- Job: hold up the front end of a rail beam in a robot's welded turning frame.
- Datum: deck surface and the post's vertical axis.
- Above: the beam, an 80 mm square tube with 10 mm wall. Its underside is 323 mm over the deck, and its middle lies on the post's axis.
- Below: a flat 25 mm deck. It ends 45 mm ahead of the axis and 40 mm outside it.
- Ahead: a cross beam's rear face, 50 mm from the axis, from 263 mm up.
- Behind, at the left post only: the wall of a junction box, 55 mm from the axis and 85 mm high, welded to the deck.
- Outer flank: a 16 mm round standoff for the cover, 135 mm up and 10 mm ahead of the axis.
- Also on the outer flank: a sloping flat brace, bolted on later, which lies across the front 26 mm of the joint with the beam.
- Load: about 11 kN downward with the arm at full reach, plus sideways jolts as the robot swings.
- Both ends are closed by their neighbours.
- Two per robot, 600 a year.

Eleven kilonewtons on a short post is little: 80 × 80 × 10 tube has about 2,600 mm² and sees 4 N/mm². I still take that size because it matches the beam above. Its side walls then stand under the beam's own, and the weld fills the groove that the beam's rounded corners leave. It also ends flush with the deck's outer edge and stays 10 mm clear of the cross beam. No torch gets into that gap, so the front wall is welded to the beam before the cross beam goes in. Likewise, the left post's rear wall is welded to the deck before the junction box's wall, which leaves only 15 mm behind it. On the outer flank, the weld to the beam is ground flush where the brace lies over it.

S235 welds easily. The post is a straight saw cut at 323 mm, with no machining on its ends.

Deck and beam close the tube, so air heated by the last weld would blow out through the molten bead. A 5 mm hole through the rear wall, 40 mm above the deck, lets it escape.

The part in CadQuery (millimetres):

```python
"""Front post, lying down: x runs up from the deck, and z points to the robot's rear."""

import cadquery as cq

DECK_Z = 140
DECK_T = 25
DECK_TOP = DECK_Z + DECK_T
TUBE, TUBE_WALL, TUBE_R = 80, 10, 15                # masts, rail beams and front posts
BEAM_Z = 528
BEAM_LOW = BEAM_Z - TUBE / 2


def tube(length, wide, high, wall, r):
    """Rectangular tube along x from 0."""
    along_x = (False, True, True)
    bore = (
        cq.Workplane("XY")
        .box(length, wide - 2 * wall, high - 2 * wall, centered=along_x)
        .edges("|X").fillet(r - wall)
    )
    return (
        cq.Workplane("XY")
        .box(length, wide, high, centered=along_x)
        .edges("|X").fillet(r)
        .cut(bore)
    )


post = tube(BEAM_LOW - DECK_TOP, TUBE, TUBE, TUBE_WALL, TUBE_R)
vent = cq.Workplane("XY", origin=(40, 0, TUBE / 2)).circle(5 / 2).extrude(-TUBE_WALL)
post = post.cut(vent)

result = post
```
